The hand of a child's prosthesis turns on a fixed ring at the forearm's end, held by spring friction. Design that ring. Depths are measured back from its front face.

- Forearm: a metal sleeve, bore 32 mm, outside 34 mm, from 1 to 12 mm deep. Three radial M2 screws come through it 7 mm deep, at −95°, −15° and 65°. Angles count from the arm's inner side, with the top at 90°.
- Front face: carries a 31 mm friction washer.
- Centre: a plastic bush of 12 mm outside. Its 18 mm flange bears on a rear face 3 mm deep.
- Behind that face: springs of 16 mm and a nut 13 mm across flats, to about 10 mm deep.
- Circuit board: its face 13 mm deep, on two 3.5 mm posts 12.4 mm either side of centre, at 0° and 180°, with M2 screws.
- Loads: springs 140 N, twist 0.5 N m, bending 0.4 N m.
- Must come out for service. 20 a year.

Friction face, bush and forearm must share one axis, which makes this a turned part. Spigot, hollow and bush bore come from one chucking, and the front face follows. Aluminium 6061, anodised, is strong enough: the 0.5 N m of twist puts only 0.5 / 0.016 / 3 = 10 N on each screw.

The spigot is 31.95 mm, 0.05 mm less than the sleeve, and fills its whole 11 mm, so bending goes into the sleeve and not into the screws. A rim of 34 × 1 mm bears on the sleeve's end and sets the depth.

A 3 mm web carries the bush and takes the springs' force. Behind it the ring is hollowed to 28.4 mm. That just clears the board's posts, which reach 14.15 mm from the centre, and still leaves nearly 1.8 mm of wall for the M2 threads. Two more tapped holes go through the web for the board's screws.

CAD program (CadQuery, mm):

```python
"""Wrist ring."""

import cadquery as cq

WRIST_D = 34
RING_L = 12
RING_WEB = 3
RING_WALL = 1.8
RING_RIM = 1
RING_BUSH_D = 12
WRIST_SLEEVE, RING_PLAY = (WRIST_D, 32, 11), 0.05  # outside, bore, length
RING_SCREW_X, RING_SCREW_R, RING_SCREW_ANGLES = -7, 19.1, (-95, -15, 65)  # below, on the inner side and near the top; out with these come hand, wrist and controller as one
POST_R = 12.4


def turned(profile):
    """The half section of a round piece, from radius, z points."""
    return cq.Workplane("XZ").polyline(profile).close()


def wrist_ring_profile():
    spigot, rim = (WRIST_SLEEVE[1] - RING_PLAY) / 2, WRIST_D / 2
    return [(spigot - 0.5, -RING_L), (spigot, 0.5 - RING_L), (spigot, -RING_RIM), (rim, -RING_RIM), (rim, 0)]


RING_HOLLOW = WRIST_SLEEVE[1] / 2 - RING_WALL

bore = RING_BUSH_D / 2
ring = turned(
    [(bore + 0.3, 0), (bore, -0.3), (bore, -RING_WEB), (RING_HOLLOW, -RING_WEB), (RING_HOLLOW, -RING_L), *wrist_ring_profile()]
).revolve(360, (0, 0, 0), (0, 1, 0))

posts = cq.Workplane("XY").pushPoints([(POST_R, 0), (-POST_R, 0)]).circle(1).extrude(RING_WEB, both=True)
ring = ring.cut(posts)

screw = cq.Workplane("YZ", origin=(RING_SCREW_R, 0, RING_SCREW_X)).circle(1).extrude(-6)
for angle in RING_SCREW_ANGLES:
    ring = ring.cut(screw.rotate((0, 0, 0), (0, 0, 1), angle))

result = ring
```
